In the little finger of a robotic hand, the end joint has no motor. This link makes it follow the middle joint.

Lower pivot: a 2.47 mm shaft, fixed in cheeks 13 mm apart. Two bronze bushes run on it, each 3.47 mm outside and 2.5 mm long, bonded into the link as far apart as you can place them. Near both ends of the motion, this end passes between two other cheeks only 7.8 mm apart, and may then stand 0.4 mm off centre. The middle joint's hub, 5.2 mm across, lies 5.66 mm away, centre to centre. That joint's 2.47 mm shaft crosses the gap between the 7.8 mm cheeks; with the joint bent to its stop, the link's centre line passes 2.385 mm from the shaft's.

Upper pivot, 21.4 mm from there: a 1.97 mm pin in a slot 2.6 mm wide, with one bush, 2.97 mm outside and 2.5 mm long. A flat seat passes 2.5 mm from this pin. In between, the link dips into a step 3.2 mm wide.

It pulls with up to 170 N. One a hand, 20 a year.

Bushes set far apart keep the link from leaning sideways on the lower shaft, so that end gets a wide hub and the upper one a thin eye. The link is milled from aluminium 6061-T6.

The hub is 7.2 mm wide, with a bush flush at each end. Between the 7.8 mm cheeks that leaves 0.3 mm a side, less than the 0.4 mm it may stray. Its rims are therefore chamfered by another 0.3 mm, and it finds its own way in. At 5.2 mm across it clears the middle joint's hub by 0.46 mm.

The eye is 2.5 mm thick for the 2.6 mm slot, and 4.8 mm across, which keeps 0.1 mm from the seat.

A bar of 2.5 × 2.2 mm joins them and fits the 3.2 mm step. At the stop its 2.2 mm leave only 0.05 mm to the middle joint's shaft, so it must not be made any deeper. It has three cross holes of 1.2 mm. Beside a hole 1.3 × 2.2 mm remain, so 170 N give 59 MPa, well within the alloy's strength.

The model, in build123d:

```python
"""Little follower link."""

from math import dist
from build123d import *

LEAD_IN = 0.3
FIXED_PIN = (4, 4)
END_LUG = (-5.8, 1.5)
LENGTHS = {"": (44, 26), "little": (31, 21.5), "thumb": (44, 33)}  # proximal and middle phalanx
LINK_T = 2.5
LINK_W = 2.2
LINK_BUSH_D = 3
HUB_BUSH_D = 3.5
BUSHED_EYE_R = 2.4
BUSHED_HUB_R = 2.6
LINK_HOLE_D, LINK_HOLE_PITCH, LINK_HOLE_FROM = 1.2, 3.5, 7
FOLLOWER_HUB_X = 3.6  # it floats on its shaft, so it has room and chamfered rims to pass between the middle phalanx's cheeks
UP = (Align.CENTER, Align.CENTER, Align.MIN)
X = Vector(1, 0, 0)
Y = Vector(0, 1, 0)


def block(x, y, z, mode=Mode.ADD):
    """A box between two limits on each axis."""
    with Locations((min(x), min(y), min(z))):
        Box(abs(x[1] - x[0]), abs(y[1] - y[0]), abs(z[1] - z[0]), align=Align.MIN, mode=mode)


def post(at, way, d, length, mode=Mode.ADD):
    with Locations(Plane(at, z_dir=way)):
        Cylinder(d / 2, length, align=UP, mode=mode)


def bore(at, way, d, depth, lead_in=0.0):
    post(at, way, d, depth, Mode.SUBTRACT)
    if lead_in:
        with Locations(Plane(at, z_dir=way)):
            Cone(d / 2 + lead_in, d / 2, lead_in, align=UP, mode=Mode.SUBTRACT)


def cross_hole(at, half, d, lead_in=LEAD_IN):
    """A pivot's hole along x, led in from both sides."""
    for side in (-1, 1):
        bore((side * half, *at), X * -side, d, half, lead_in)


def make_eye(r, thick):
    """A disc whose chamfered rims lead it into its fork."""
    with BuildPart() as disc:
        Cylinder(r, thick)
        chamfer(disc.edges().filter_by(GeomType.CIRCLE), LEAD_IN)
    return disc.part


def eye(z, r, d):
    """A link's eye, led in on the side that its pin comes from."""
    add(Plane((0, 0, z), z_dir=X) * make_eye(r, LINK_T))
    bore((LINK_T / 2, 0, z), -X, d, LINK_T, LEAD_IN)


def plus(a, b):
    return (a[0] + b[0], a[1] + b[1])


def follower_length(kind):
    return dist(FIXED_PIN, plus((0, LENGTHS[kind][1]), END_LUG))


def link_bar(length):
    block((-LINK_T / 2, LINK_T / 2), (-LINK_W / 2, LINK_W / 2), (0, length))


def link_holes(kind):
    return [LINK_HOLE_FROM + k * LINK_HOLE_PITCH for k in range(4 if kind != "little" else 3)]


kind = "little"

with BuildPart() as link:
    link_bar(follower_length(kind))
    add(Plane.YZ * make_eye(BUSHED_HUB_R, 2 * FOLLOWER_HUB_X))
    cross_hole((0, 0), FOLLOWER_HUB_X, HUB_BUSH_D)
    eye(follower_length(kind), BUSHED_EYE_R, LINK_BUSH_D)
    for z in link_holes(kind):
        bore((0, -LINK_W / 2, z), Y, LINK_HOLE_D, LINK_W)

result = link.part
```
